Design the support that carries one side of a refrigerator's pull-out wire shelf and unhooks by hand for washing. It hangs on two uprights, 590 mm apart, with flat faces 1 mm thick and 7 mm of free space behind, each with windows 10 mm wide and 12 mm high that have a notch 4.5 mm wide and 4 mm deep below one side. The shelf's 8 mm side wire runs 7 mm from the uprights' faces and brings 305 N, of which about 220 N rests on the front end when the shelf is out. The shelf's rear wire must stop with its back 310 mm behind the rail's middle, and an 8 mm cross bar, its front 135 mm ahead of the middle, must stop after 150 to 200 mm of pull; nothing may stand more than 19 mm from the uprights. Yearly quantity: 16,000.

With the load spread over 590 mm the rail bends under 305 × 590 / 8 = 22.5 N m. A channel of 1.5 mm stainless steel 304, with a 26 mm web, a 14 mm ledge and a 12 mm top flange, sees about 41 MPa.

Two tongues are lanced from the web and stand 1.2 mm behind it, so they slide behind the 1 mm faces with 0.2 mm of play. They are 10.9 mm high and bear on edge in the notches. With the shelf out, the front one carries 255 N over 16.4 mm², 16 MPa in shear. Bending governs: the wire's load acts 7.5 mm from the middle of the upright's face and tips the rail inward with 255 × 7.5 = 1,900 N mm. The web bears 10 mm below the tongue's middle, so the tongue holds back 190 N, about 3.5 mm from its root: 670 N mm on 10.9 × 1.5² / 6 = 4.1 mm³, about 160 MPa. Stainless steel 304 yields at about 210 MPa, so it holds, but the tongue's upper edge takes more than this average. I'd hang the first stamped pair under a fully loaded shelf, pulled out, and check that the tongues haven't opened.

The rail is 640 mm long. At each end a 10 mm tab turns up 7 mm above the ledge: the rear one stops the rear wire, the front one the cross bar after 175 mm. Lifting the shelf 8 mm clears both. The tabs reach 17.5 mm from the uprights.

At 16,000 a year I stamp it, lancing and folding in the same tool, then polish off the burrs.

The part in CadQuery (millimetres):

```python
"""Rail. Its two tongues slide lengthwise behind the uprights' faces, then drop into the notches and bear on edge.

Drawn lying on its web: +X is up in use, Y = 0 is the rail's middle, Z = 0 lies on the uprights' faces and +Z points to the shelf.
"""

from math import sqrt
import cadquery as cq

RAIL_L = 640
RAIL_H = 26
RAIL_T = 1.5
LEDGE = 14
TOP = 12
TAB_L, TAB_H = 10, 7  # the shelf's stops
TAB_TOP = LEDGE + 3.5
HOOK_SPAN, HOOK_AT, HOOK_W, HOOK_L, HOOK_H = 590, 6, 11, 9, 2.7
SIDES = (-1, 1)

HOOKS = [(0, HOOK_AT + s * HOOK_SPAN / 2) for s in SIDES]

# The channel: web, ledge at -X, top flange at +X
web = RAIL_H / 2
inside = web - RAIL_T
rail = (
    cq.Workplane("XZ")
    .polyline([
        (-web, 0), (web, 0), (web, TOP), (inside, TOP),
        (inside, RAIL_T), (-inside, RAIL_T), (-inside, LEDGE), (-web, LEDGE),
    ])
    .close()
    .extrude(RAIL_L / 2, both=True)
)
rail = rail.edges("|Y").edges(">>Z[1]").fillet(RAIL_T)
rail = rail.edges("|Y").edges("<Z").fillet(2 * RAIL_T)

# the shelf stops at these tabs, and is lifted over them to come out
tab = (
    cq.Workplane("XZ")
    .polyline([
        (-web, LEDGE), (-inside, LEDGE), (-inside, TAB_TOP - RAIL_T),
        (-inside + TAB_H, TAB_TOP - RAIL_T), (-inside + TAB_H, TAB_TOP), (-web, TAB_TOP),
    ])
    .close()
    .extrude(TAB_L / 2, both=True)
)
tab = tab.edges(cq.selectors.NearestToPointSelector((-inside, 0, TAB_TOP - RAIL_T))).fillet(RAIL_T)
tab = tab.edges(cq.selectors.NearestToPointSelector((-web, 0, TAB_TOP))).fillet(2 * RAIL_T)
for s in SIDES:
    rail = rail.union(tab.translate((0, s * (RAIL_L - TAB_L) / 2, 0)))

# The tongue: a strip bent behind the web at 45 degrees, then parallel to it again
root = -HOOK_L / 2
end = -root - HOOK_H * (sqrt(2) - 1)
miter = RAIL_T / 2 * (sqrt(2) - 1)
upper = [(root + miter, RAIL_T), (root + HOOK_H + miter, RAIL_T - HOOK_H)]
lower = [(root - miter, 0), (root + HOOK_H - miter, -HOOK_H)]
tight, wide = RAIL_T / 2, RAIL_T * 3 / 2
tongue = (
    cq.Workplane("YZ")
    .polyline([
        (root - 2, RAIL_T), *upper, (end, RAIL_T - HOOK_H),
        (end, -HOOK_H), *reversed(lower), (root - 2, 0),
    ])
    .close()
    .extrude(HOOK_W / 2 - 0.05, both=True)
)
for (y, z), radius in zip(upper + lower, (wide, tight, tight, wide)):
    tongue = tongue.edges(cq.selectors.NearestToPointSelector((0, y, z))).fillet(radius)

for x, y in HOOKS:
    slot = cq.Workplane("XY").box(HOOK_W, HOOK_L, RAIL_T, centered=(True, True, False))
    rail = rail.cut(slot.translate((x, y, 0))).union(tongue.translate((x, y, 0)))

result = rail
```
